A walking robot 215 mm high needs a platform under its pelvis for battery and payload. Datum: midway between the two upright hip shafts (yaw), at the platform's top face.

- Hangs on four M3 posts, 5 mm fore and aft and 4.25 mm to either side.
- Servo gear covers pass through its level on both sides. They come within 12.5 mm of the centreline and reach 8.75 mm fore and aft.
- Battery 17 x 85 mm, 115 g, stands across with its middle 27 mm ahead. Two 3.6 mm straps hold it, 17 mm to either side.
- Payload of 120 g behind the pelvis, on M3 screws, up to 61 mm back.
- Three flat leads a side, each 4 mm wide, run underneath. They are tied 22 mm behind datum and again about 15 mm ahead.
- In a forward fall its front edge must land before the battery.
- Must not short a chafed battery.
- 100 a year.

Polycarbonate insulates, and gives in a fall where a brittle plastic would crack. A flat 2 mm sheet needs no tooling: it is drilled and routed, with corners of 2 mm radius that a small cutter can follow.

The outline follows what each stretch carries. A front shelf 73 mm wide holds the battery and ends 40 mm ahead, 4.5 mm past the pack. A 28 mm waist runs back to a bar 60 mm wide, with the payload's holes 54 mm apart. Beside the yaw servos the waist narrows to 24 mm, which leaves 0.5 mm to each gear cover.

The worst section lies through the rear post holes, 17.6 mm wide. The payload on the bar gives 1.2 N x 55.5 mm / 11.7 mm³, under 6 MPa.

Four slots of 5 x 2.4 mm pass the battery straps. Two more slots and two 3.2 mm holes take the lead ties.

The shelf has no screw holes: a screw put under the battery would press on a cell and could short a chafed pack.

CAD program (CadQuery, mm):

```python
"""Deck."""

import cadquery as cq

EAR_PITCH_L = 49.5
EAR_PITCH_W = 10
CRADLE_L = 58
DECK_T = 2
DECK_REAR, DECK_FRONT, WAIST_W, DECK_R = -65.5, 40, 28, 2
BAR_L, BAR_W, BAR_HOLES = 10, 60, 54
SHELF_L, SHELF_W = 26, 73
DECK_HOLE_D = 3.2
NECK_L, NECK_W = 22, 24  # room for the gear covers of the yaw servos
MIDDLE_Y = (CRADLE_L - EAR_PITCH_L) / 2  # from the centreline to the posts on either side
CELL_D = 17
BATTERY_X = DECK_FRONT - SHELF_L / 2
TIE_T = 1
TIE_SLOT_L, TIE_SLOT_W = 5, 2.4
LEAD_W = 4
RELIEF_Y = 1.5 * CELL_D
WAIST_TIE_X = -22
DECK_SCREWS = [(x, y) for x in (-EAR_PITCH_W / 2, EAR_PITCH_W / 2) for y in (-MIDDLE_Y, MIDDLE_Y)]
DECK_HOLES = [(DECK_REAR + BAR_L / 2, k * BAR_HOLES / 2) for k in (-1, 1)]  # for the payload; none under the battery
WAIST_HOLES = [(WAIST_TIE_X, k * (WAIST_W / 2 - LEAD_W - TIE_T)) for k in (-1, 1)]  # for the waist ties
TIE_SLOTS = [(BATTERY_X + i * (CELL_D + TIE_SLOT_W) / 2, k * y) for i, y in ((1, CELL_D), (-1, CELL_D), (-1, RELIEF_Y)) for k in (-1, 1)]


def plate(start, length, width):
    return cq.Workplane("XY", origin=(start, 0, -DECK_T)).box(length, width, DECK_T, centered=(False, True, False))


necks = (
    cq.Workplane("XY")
    .rarray(1, NECK_W + WAIST_W, 1, 2)
    .rect(NECK_L, WAIST_W)
    .extrude(-DECK_T)
    .edges("|Z")
    .fillet(DECK_R)
)

deck = (
    plate(DECK_REAR, DECK_FRONT - DECK_REAR, WAIST_W)
    .union(plate(DECK_REAR, BAR_L, BAR_W))
    .union(plate(DECK_FRONT - SHELF_L, SHELF_L, SHELF_W))
    .edges("|Z")
    .fillet(DECK_R)
    .cut(necks)
)

holes = cq.Workplane("XY").pushPoints(DECK_HOLES + DECK_SCREWS + WAIST_HOLES).circle(DECK_HOLE_D / 2).extrude(-DECK_T)
slots = cq.Workplane("XY").pushPoints(TIE_SLOTS).slot2D(TIE_SLOT_L, TIE_SLOT_W, 90).extrude(-DECK_T)

result = deck.cut(holes).cut(slots)
```
